This is the face to which users bolt their grippers on a small robot, so it must follow ISO 9409-1-31.5-4-M5: a 40 mm spigot, a 20 mm H7 recess, four M5 threads and a 5 mm dowel hole on a 31.5 mm circle. Behind it lies a gear's output disc, 56 mm across, with twelve M3 threads on a 50 mm circle and a 5 mm dowel that stands out 4 mm, in line with the tool's dowel hole; the nearest threads lie 15° to each side of that dowel. The tool face has to be 12 mm in front of that disc. A fixed ring with a 57 mm bore begins 7 mm behind the disc's face. Payload is 4 kg and peak torque 16.8 N m; tools are changed often, and water jets may hit the face. There must be a mark for setting the axis to zero, 105° anticlockwise from the dowel as seen from the tool, where that ring has its own. 1,000 a year.

Tools come off and go on all the time, so thread life decides the material. C45 holds the M5 threads, 9 mm deep, far better than aluminium would, but it needs a finish that stands water. Blackening protects it only while it is oiled; water jets wash the oil off, and spigot, recess and threads would then rust. So the flange is plated all over with chemical nickel, 25 µm thick; a thinner coat has more pores, through which wet steel rusts. Fits and threads are to size after plating: before it, the spigot is 0.05 mm smaller, the recess, the dowel hole and the skirt's bore are 0.05 mm larger, and the M5 threads are tapped 0.1 mm larger on the pitch diameter. Steel that wear or a knock lays bare can still rust.

Spigot, recess and tool face are turned in one chucking, so they run true to each other. The body is 60 mm across. Its twelve screws lie outside the spigot in 6 mm counterbores, 3.2 mm deep, so their heads stay below the tool. At peak torque each carries 16.8 ÷ 0.025 ÷ 12 = 56 N, which friction under the heads holds easily.

One reamed 5 mm hole goes right through. The gear's dowel fills it from behind and the tool's from the front, which ties the tool's angle to the gear.

At the back a 2 mm skirt reaches 6.5 mm over the output disc. It centres the flange and covers the gap down to 0.5 mm from the fixed ring. A notch in its edge is the zero mark. Rims that a hand meets are broken by 0.4 mm.

The model, in build123d:

```python
"""Tool flange."""

import math
from collections import namedtuple
from build123d import *

FLANGE = 78  # wrist centre to the tool face
LEAD = 0.5  # lead-in chamfer
BREAK = 0.4  # chamfer on the cut edges that a hand meets
PLAY = 0.03
PITCH = {2: 0.4, 3: 0.5, 4: 0.7, 5: 0.8, 8: 1.25, 10: 1}
CLEAR = {2: 2.4, 3: 3.4, 4: 4.5, 5: 5.5}
SUNK_HEAD = (6.72, 2)  # ISO 10642 M3: diameter, key
DRILL_POINT = 140
MARK, MARK_L, MARK_DEPTH = 3, 6, 1.2  # zero notches of J1, J4 and J6: a blade enters both of a pair only at zero
Reducer = namedtuple("Reducer", "size ratio rated peak od flange pcd n screw body front top out "
                                "face face_pcd face_n face_screw thread shaft bore tip grams sink", defaults=(0,))
REDUCERS = {
    "J1": Reducer(25, 50, 51, 127, 110, 8, 100, 12, 4, 88, 7, 25, 15, 76, 60, 8, 5, 8, 35, 29, -32, (900, 420, 30, 380), sink=4.4),
    "J2": Reducer(25, 80, 82, 178, 108, 6, 99, 12, 4, 88, 15, 9, 35, 72, 48, 12, 5, 9, 14, 0, 23.5, (770, 430, 17, 290)),
    "J3": Reducer(17, 80, 29, 56, 76, 5, 68, 12, 3, 60, 11, 14.5, 22.5, 52, 36, 8, 4, 7.5, 14, 0, 29, (330, 200, 7, 140)),
    "J4": Reducer(14, 50, 7, 23, 62, 5, 56, 8, 3, 50, 5, 19, 9, 44, 35, 8, 3, 6, 18, 14, -31, (198, 90, 12, 94)),
    "J5": Reducer(17, 50, 11, 23, 62, 3, 56, 8, 3, 50, 8, 4, 19.5, 44, 26, 6, 3, 5, 8, 0, 11.5, (90, 100, 4, 65)),
    "J6": Reducer(17, 50, 11, 23, 71, 3, 66, 12, 2, 60, 0, 14, 13, 56, 50, 12, 3, 6, 8, 0, 0, (163, 250, 6, 55)),
}
CORD_ROOM = 2
TENSION = 2
NOSE_X = 50
TOOL_D, TOOL_BOSS = 60, 3
TOOL_SPIGOT, TOOL_RECESS, TOOL_PCD, TOOL_SCREW, TOOL_DOWEL = 40, (20, 6), 31.5, 5, 5  # ISO 9409-1-31.5-4-M5


def outline(circles, inset=0.0, least=1.0):
    """The closed line that runs anticlockwise round circles (x, y, r); r < 0 is hollow, r = 0 a sharp corner."""
    if len(circles) == 1:
        return Pos(*circles[0][:2]) * Wire.make_circle(circles[0][2] - inset)
    normals = []
    for (x, y, r), (u, v, s) in zip(circles, circles[1:] + circles[:1]):
        a = math.atan2(v - y, u - x) - math.acos(max(-1, min(1, round((r - s) / math.hypot(u - x, v - y), 12))))
        normals.append(Vector(math.cos(a), math.sin(a)))
    arcs = []
    for k, (x, y, r) in enumerate(circles):
        a, b, radius = normals[k - 1], normals[k], r - inset
        kept = radius if radius * r > 0 and abs(radius) >= least else math.copysign(least, r) if r else 0
        centre = Vector(x, y) + ((a + b) * ((radius - kept) / (1 + a.dot(b))) if kept != radius else Vector())
        turn = (math.atan2(b.Y, b.X) - math.atan2(a.Y, a.X)) % math.tau - (math.tau if r < 0 else 0)
        arcs.append([centre + n * kept for n in (a, a.rotate(Axis.Z, math.degrees(turn / 2)), b)])
    edges = []
    for (a, middle, b), (c, _, _) in zip(arcs, arcs[1:] + arcs[:1]):
        edges += [Edge.make_three_point_arc(a, middle, b)] if a != b else []
        edges += [Edge.make_line(b, c)] if b != c else []
    return Wire(edges)


def slot(x, y, d, travel=TENSION):
    return [(x - travel / 2, y, d / 2), (x + travel / 2, y, d / 2)]


def slab(circles, levels, plane=Plane.XY):
    """The solid through an outline at several (height, inset); a level may bring an outline of its own."""
    return Solid.make_loft([plane.offset(h) * outline((*own, circles)[0], inset) for h, inset, *own in levels], ruled=True)


def rod(d, z0, z1, at=Location()):
    return at * Solid.make_cylinder(d / 2, abs(z1 - z0), Plane.XY.offset(min(z0, z1)))


def lathe(profile, at=Location()):
    return at * Solid.revolve(Face(Wire.make_polygon([(r, 0, z) for r, z in profile])), 360, Axis.Z)


def ring_of(at, pcd, n, start=None):
    return [at * Rot(0, 0, (180 / n if start is None else start) + 360 * k / n) * Pos(pcd / 2, 0, 0) for k in range(n)]


def up(z):
    return Pos(0, 0, z)


def tan(angle):
    return math.tan(math.radians(angle))


Facing = namedtuple("Facing", "name at spigot")
Bore = namedtuple("Bore", "name at d depth cored fit", defaults=(0, False))
LeadIn = namedtuple("LeadIn", "name at d")
EdgeBreak = namedtuple("EdgeBreak", "name at circles")  # round the outline of a face
RimBreak = namedtuple("RimBreak", "name places d angle", defaults=(90,))  # round the mouths of holes or spot faces
Pocket = namedtuple("Pocket", "name at circles depth band tool")
Groove = namedtuple("Groove", "name at r width depth start end corner", defaults=(0,))
Drilled = namedtuple("Drilled", "name places d depth")
Sunk = namedtuple("Sunk", "name places d depth")
Countersunk = namedtuple("Countersunk", "name places d depth")
Reamed = namedtuple("Reamed", "name places d depth")
Tapped = namedtuple("Tapped", "name places d depth")
CLEARWAY = 260  # a tool's way in


def drill_for(cut):
    """Diameter and full depth of the drill that goes ahead of a tap or a reamer."""
    if isinstance(cut, Tapped):
        return round(cut.d - PITCH[cut.d], 2), cut.depth + 1.6 * PITCH[cut.d]
    return (round(cut.d - 0.2, 1), cut.depth + 0.6) if isinstance(cut, Reamed) else (cut.d, cut.depth)


def swept(cut):
    """The room that the tools of one feature sweep."""
    if isinstance(cut, Facing):
        return [lathe([(cut.spigot / 2, 0), (CLEARWAY, 0), (CLEARWAY, 30), (cut.spigot / 2, 30)], cut.at)]
    if isinstance(cut, Bore):
        return [rod(cut.d, -cut.depth, CLEARWAY, cut.at)]
    if isinstance(cut, LeadIn):
        return [lathe([(0, -LEAD - 0.5), (cut.d / 2 - 0.5, -LEAD - 0.5), (cut.d / 2 + LEAD + 1, 1), (0, 1)], cut.at)]
    if isinstance(cut, EdgeBreak):
        band = slab(cut.circles, [(-BREAK - 1, -2), (1, -2)])
        return [cut.at * (band - slab(cut.circles, [(-BREAK - 1.5, -1.5), (1.5, BREAK + 1.5)]))]
    if isinstance(cut, RimBreak):
        rim, flare = cut.d / 2 + BREAK, tan(cut.angle / 2)
        return [lathe([(0, -1), (rim - flare, -1), (rim + flare, 1), (0, 1)], at) for at in cut.places]
    if isinstance(cut, Pocket):
        return [cut.at * slab(cut.circles, [(-cut.depth, 0), (CLEARWAY, 0)])]
    if isinstance(cut, Groove):
        half, ends = cut.width / 2, (0, cut.end - cut.start)
        floor = [(way * (half - cut.corner), cut.corner - cut.depth, cut.corner) for way in (-1, 1)]
        section = Plane.XZ * Face(outline([*floor, (half, 3, 0), (-half, 3, 0)]))
        arc = Solid.revolve(Pos(cut.r, 0, 0) * section, ends[1], Axis.Z)
        if ends[1] < 360:
            cutter = Solid.revolve(Plane.XZ * Face(outline([(0, -cut.depth, 0), floor[1], (half, 3, 0), (0, 3, 0)])), 360, Axis.Z)
            arc = arc.fuse(*[Rot(0, 0, turn) * Pos(cut.r, 0, 0) * cutter for turn in ends])
        return [cut.at * Rot(0, 0, cut.start) * arc]
    if isinstance(cut, Sunk):
        return [rod(cut.d, -cut.depth, 8, at) for at in cut.places]
    if isinstance(cut, Countersunk):
        r, head = cut.d / 2, SUNK_HEAD[0] / 2
        return [lathe([(0, 0), (head, 0), (r, r - head), (r, -cut.depth), (0, -cut.depth)], at) for at in cut.places]
    d, depth = drill_for(cut)
    step = [(cut.d / 2, -cut.depth), (d / 2, -cut.depth)] if d < cut.d else []
    hole = lathe([(0, 3), (cut.d / 2, 3), *step, (d / 2, -depth), (0, -depth - d / 2 / tan(DRILL_POINT / 2))])
    return [at * hole for at in cut.places]


def zero_mark(joint, at, length=MARK_L, depth=MARK_DEPTH):
    """A notch that runs along the x of a place, from its origin."""
    return Pocket(f"{joint} zero mark", at, slot(length / 2, 0, MARK, length), depth, 2, 2)


R1, R2, R3, R4, R5, R6 = REDUCERS.values()
Turned = namedtuple("Turned", "outside bore cuts grooves", defaults=((),))


def broken(steps):
    """A contour as (radius, z), with its corners chamfered; an end point's chamfer meets the end face."""
    points, ways = [], [Vector(d / 2, z) for d, z, *_ in steps]
    for k, (d, z, *edge) in enumerate(steps):
        here = ways[k]
        towards = [(ways[j] - here).normalized() if 0 <= j < len(ways) else Vector(math.copysign(1, -edge[0]) if edge else 0, 0)
                   for j in (k - 1, k + 1)]
        points += [tuple(here + way * abs(edge[0]))[:2] for way in towards] if edge else [(d / 2, z)]
    return points


def cord_groove(d, z):
    half = CORD_ROOM / 2
    return lathe([(d / 2, z - half), (d / 2 + 2, z - half), (d / 2 + 2, z + half), (d / 2, z + half)])


MARK_ANGLE = 105
TOOL_T = FLANGE - NOSE_X - R6.flange - R6.out
TOOL_HOLES, TOOL_SINK_D, TOOL_SINK, TOOL_SKIRT = ring_of(up(TOOL_T - TOOL_BOSS), R6.face_pcd, R6.face_n), 6, 3.2, 6.5
TOOL_THREADS, TOOL_PIN = ring_of(up(TOOL_T), TOOL_PCD, 4), ring_of(up(TOOL_T), TOOL_PCD, 1, 0)
TOOL_MARK = Rot(0, 0, MARK_ANGLE) * Pos(TOOL_D / 2, 0, -TOOL_SKIRT) * Rot(0, 90, 0) * Rot(0, 0, 180)
TOOL_FLANGE = Turned(  # C45 with 0.025 mm of chemical nickel all over; fits and threads are to size after plating
    [(TOOL_D, -TOOL_SKIRT, 0.3), (TOOL_D, TOOL_T - TOOL_BOSS, 1),
     (TOOL_SPIGOT - PLAY, TOOL_T - TOOL_BOSS), (TOOL_SPIGOT - PLAY, TOOL_T, LEAD)],
    [(R6.face, -TOOL_SKIRT, -0.3), (R6.face, 0), (TOOL_RECESS[0] - 8, 0), (TOOL_RECESS[0] - 8, TOOL_T - TOOL_RECESS[1]),
     (TOOL_RECESS[0], TOOL_T - TOOL_RECESS[1]), (TOOL_RECESS[0], TOOL_T, -LEAD)],
    [Drilled("screw holes", TOOL_HOLES, CLEAR[R6.face_screw], TOOL_T - TOOL_BOSS + 0.5), Sunk("counterbores", TOOL_HOLES, TOOL_SINK_D, TOOL_SINK),
     Tapped("tool screws", TOOL_THREADS, TOOL_SCREW, 9),
     Reamed("tool dowel, and the reducer's from behind", TOOL_PIN, TOOL_DOWEL, TOOL_T + 1),
     RimBreak("rims of the counterbores", TOOL_HOLES, TOOL_SINK_D),
     RimBreak("mouths of the tool screws", TOOL_THREADS, TOOL_SCREW),
     RimBreak("mouth of the dowel hole", TOOL_PIN, TOOL_DOWEL),
     zero_mark("J6", TOOL_MARK, MARK_L / 2)])
shape = TOOL_FLANGE

with BuildPart() as piece:
    with BuildSketch(Plane.XZ):
        Polygon(*broken(shape.outside), *broken(shape.bore)[::-1], align=None)
    revolve(axis=Axis.Z)
    for d, z in shape.grooves:
        add(cord_groove(d, z), mode=Mode.SUBTRACT)
    for cut in shape.cuts:
        add(swept(cut), mode=Mode.SUBTRACT)

result = piece.part
```
